Installers drive eight insulated wires, about 1 mm thick, into this block with a 110-type tool, which needs 3.81 mm pitch and teeth 4.4 mm wide with something beside them to cut against, and strikes with 120 N. Each wire meets an upright flat blade, square to it: 0.35 thick, 2.9 wide (3.2 over its barbs at 0.9 above its shoulders), 10.8 tall, slit from 4.7 to 9.8 above the shoulders, with a tail 0.8 wide that goes on into a 1.2 mm hole in the circuit board under the block. Blocks stand side by side at 15.7 pitch with wires and 5.6 mm screw heads between them, 1.2 million are needed a year, and the material must be V-0.

The block takes blows, so it is moulded in polycarbonate V0, which is tough. Everything hollow opens upwards, so the mould needs no slides.

At 6.5 mm wide it leaves 9.2 mm to the next block. The wire slots are 1.1 mm wide with a flared entry, and two pairs of ribs narrow them to 0.65 mm to pinch the insulation. The slot floor is at 9 mm, or 7.8 mm above the blade's shoulders, so the copper stops well down in the slit. The ledges beside the teeth lie at the same height and are 0.95 mm wide; there the tool trims the wire.

The blade pockets are six-sided. Their ends, 0.6 mm wide and 3.0 mm apart, key the blade and give its barbs a bite of about 0.1 mm a side. The middle widens to 2.6 mm, because a core pin as thin as the ends would bend. A 1.2 mm floor carries the blade's shoulders.

The model, in FreeCAD:

```python
"""Punch block. Eight pockets whose narrow ends key the blades; the blades' shoulders hold its floor on the board."""

from math import radians, tan

import FreeCAD as App
import Part
from FreeCAD import Vector

DRAFT = 0.6
BLOCK_W, BLOCK_L, BLOCK_H, BLADE_PITCH = 6.5, 32.5, 13, 3.81
POCKET_W, POCKET_L, POCKET_END, BLOCK_FLOOR, FLOOR_HOLE = 2.6, 3, 0.6, 1.2, 1.2
WIRE_SLOT, WIRE_Z, LEAD_IN = 1.1, 9, 0.8
TEETH_W = 4.4  # beside the teeth stays a ledge, on which the tool's cutter trims the wire
BUMP_X, BUMP_L, BUMP_GAP = 1.6, 0.8, 0.65  # ribs that pinch the insulation
BLADE_YS = [(i - 3.5) * BLADE_PITCH for i in range(8)]
CORNER_R = 0.5

spread, slot, gap = tan(radians(DRAFT)), WIRE_SLOT / 2, BUMP_GAP / 2
pocket_side = [(POCKET_END / 2, -POCKET_L / 2), (POCKET_W / 2, 0), (POCKET_END / 2, POCKET_L / 2)]
bump = [(BUMP_X + BUMP_L / 2, slot), (BUMP_X, gap), (BUMP_X - BUMP_L / 2, slot)]
slot_side = [(BLOCK_W, slot), *bump, *[(-x, y) for x, y in reversed(bump)], (-BLOCK_W, slot)]


def drafted_box(width, length, height, dx, dy):
    """Box centred on z = 0, its top narrower by dx and dy on each side."""
    x, y = width / 2, length / 2
    wedge = Part.makeWedge(-x, 0, -y, dy - y, dx - x, x, height, y, y - dy, x - dx)
    return wedge.rotated(Vector(0, 0, 0), Vector(1, 0, 0), 90)


def at_blades(shape):
    return [shape.translated(Vector(0, y, 0)) for y in BLADE_YS]


inset = WIRE_Z * spread
teeth_inset = (BLOCK_H - WIRE_Z) * spread
teeth = drafted_box(TEETH_W, BLOCK_L - 2 * inset, BLOCK_H - WIRE_Z, teeth_inset, teeth_inset)
teeth = teeth.translated(Vector(0, 0, WIRE_Z))

# the block's rounded corners are quarter cones between two drafted boxes
corner_x, corner_y = BLOCK_W / 2 - CORNER_R, BLOCK_L / 2 - CORNER_R
corners = []
for i, (sx, sy) in enumerate([(1, 1), (-1, 1), (-1, -1), (1, -1)]):
    center = Vector(sx * corner_x, sy * corner_y, 0)
    cone = Part.makeCone(CORNER_R, CORNER_R - inset, WIRE_Z, center, Vector(0, 0, 1), 90)
    corners.append(cone.rotated(center, Vector(0, 0, 1), 90 * i))

block = drafted_box(BLOCK_W, 2 * corner_y, WIRE_Z, inset, 0)
block = block.multiFuse([drafted_box(2 * corner_x, BLOCK_L, WIRE_Z, 0, inset), *corners, teeth])
block = block.removeSplitter()

for side, floor in ((pocket_side, BLOCK_FLOOR), (slot_side, WIRE_Z)):
    points = [*side, *[(-x, -y) for x, y in side]]
    bottom = Part.makePolygon([Vector(x, y, floor) for x, y in [*points, points[0]]])
    mouth = bottom.makeOffset2D((BLOCK_H - floor) * spread, join=2).Wires[0]
    mouth = mouth.translated(Vector(0, 0, BLOCK_H - floor))
    cutter = Part.makeLoft([bottom, mouth], True, True)
    block = block.cut(at_blades(cutter))

lead_in_points = [
    Vector(-BLOCK_W, 0, BLOCK_H - LEAD_IN - slot),
    Vector(-BLOCK_W, slot + LEAD_IN, BLOCK_H),
    Vector(-BLOCK_W, -slot - LEAD_IN, BLOCK_H),
]
lead_in = Part.Face(Part.makePolygon([*lead_in_points, lead_in_points[0]]))
lead_in = lead_in.extrude(Vector(2 * BLOCK_W, 0, 0))
block = block.cut(at_blades(lead_in))

floor_hole = Part.makeCylinder(FLOOR_HOLE / 2, BLOCK_FLOOR)
block = block.cut(at_blades(floor_hole))

result = block.removeSplitter()
Part.show(result)
```
